- Upright on a driverless truck's body that carries the navigation scanner's post and a sensor arm, with their cables inside.
- Datum: the middle of its lower end.
- Below: a foot plate with a 40 mm cable opening on the axis.
- Above: a head plate, 415.5 mm up, which carries 4 kg of post and instruments centred some 200 mm higher. Under it, two 4.76 mm gussets are welded to the side faces, over the top 118 mm; they also lap the arm's sides.
- Arm: a tube 63.5 mm wide and 76.2 mm high meets the side away from the forks, its middle 282.5 mm up. It weighs 2.5 kg, and three thin cables go into it.
- One 4 mm cable comes in from a switch on the mast, through a side face, 215.5 mm up and 12 mm from the axis toward the arm, in a 12 mm grommet.
- A mast tie stands 60 mm from the axis on the fork side.
- The truck stops at up to 2.8 m/s2; the scanner may nod by 0.02 degrees at most.
- 300 a year.

A closed tube carries the post and hides the cables at once, so I saw this from 63.5 mm square mild steel tube with a 4.76 mm wall. It is as wide as the arm, whose sides then run on flush. Inside, 54 mm is left for the cables and their plugs.

Stiffness is no worry. A hard stop pushes the post with 4 kg x 2.8 = 11 N, and the top tilts by about 0.001 degrees, far inside the allowance.

The length is 415.5 mm, square at both ends for the foot and head plates. There are only two holes: 25 mm in the face behind the arm, for the arm's cables, and 12 mm in one side for the switch's grommet. The fork-side face is 32 mm from the axis, 28 mm clear of the mast tie. After welding to its plates and arm, the column is painted with them.

CAD program (CadQuery, mm):

```python
"""Column."""

import cadquery as cq

T10 = 9.53
OUTER_Z1 = 1375
TIE_H = 80
BODY_Z1 = 1110
LEAD_WAY_D = 12
COLUMN_W = 63.5
COLUMN_T = 4.76
COLUMN_Z1 = 1535
ARM_Z = 1402


def box_tube(width, height, wall, length):
    outer = cq.Workplane("XY").rect(width, height).extrude(length).edges("|Z").fillet(1.5 * wall)
    inner = (
        cq.Workplane("XY")
        .rect(width - 2 * wall, height - 2 * wall)
        .extrude(length)
        .edges("|Z")
        .fillet(wall / 2)
    )
    return outer.cut(inner)


def make_column():
    tube = box_tube(COLUMN_W, COLUMN_W, COLUMN_T, COLUMN_Z1 - BODY_Z1 - T10)
    arm_hole = (
        cq.Workplane("YZ", origin=(COLUMN_W / 2, 0, ARM_Z - BODY_Z1 - T10))
        .circle(25 / 2)
        .extrude(-COLUMN_T)
    )
    # the limit switch's lead
    lead_way = (
        cq.Workplane("XZ", origin=(12, -COLUMN_W / 2, OUTER_Z1 - TIE_H / 2 - BODY_Z1 - T10))
        .circle(LEAD_WAY_D / 2)
        .extrude(-COLUMN_T)
    )
    return tube.cut(arm_hole).cut(lead_way)


result = make_column()
```
